Between the two pivot lugs of a gear shaper's cast base, the sloping rear face has a gap 252 mm wide that must be covered, because a toothed belt runs behind it. Measured up the slope from its lower edge, the gap starts at 87 mm, with more than 60 mm of flat iron on either side; the pivot axis lies square to the slope at 224 mm and 103 mm inside it, and a round knuckle of 107 mm radius turns about that axis and must not be touched. The cover carries only its own weight, in oil mist at 10 to 40 °C, and 20 are needed a year.

A flat sheet does this job, so I cut it by laser from 3 mm S235, deburr its edges and paint it.

It is 312 mm wide and laps the iron by 30 mm on each side of the gap. It is 110 mm high and lies from 76 to 186 mm up the slope. The lower edge therefore covers the sill by 11 mm. The upper edge is √(103² + 38.5²) = 110 mm from the pivot axis, which leaves 3 mm to the turning knuckle.

Two 5.5 mm holes for M5 screws sit 9 mm below the upper edge and 294 mm apart. That puts them 21 mm outside the gap, in solid iron. The sheet weighs about 0.8 kg, so two screws hold it. Its corners are rounded to 3 mm.

The model, in CadQuery:

```python
"""Apron. The origin is the middle of the face that lies on the iron, 131 mm up the slope
from its lower edge and midway across the gap; Y runs up the slope, and Z out of the iron."""

import cadquery as cq

APRON = (312, 110)
SHEET_T, SHEET_EDGE = 3, 9
CLEAR = {3: 3.4, 4: 4.5, 5: 5.5, 6: 6.6, 8: 9, 10: 11, 12: 13.5, 16: 17.5}

length, width = APRON
APRON_SCREWS = [(a * (length / 2 - SHEET_EDGE), width / 2 - SHEET_EDGE) for a in (-1, 1)]

thread = 5

plate = (
    cq.Workplane("XY")
    .box(length, width, SHEET_T, centered=(True, True, False))
    .edges("|Z")
    .fillet(3)
)

# Clearance holes under the heads
plate = (
    plate.faces(">Z")
    .workplane(origin=(0, 0, SHEET_T))
    .pushPoints(APRON_SCREWS)
    .hole(CLEAR[thread])
)

result = plate
```
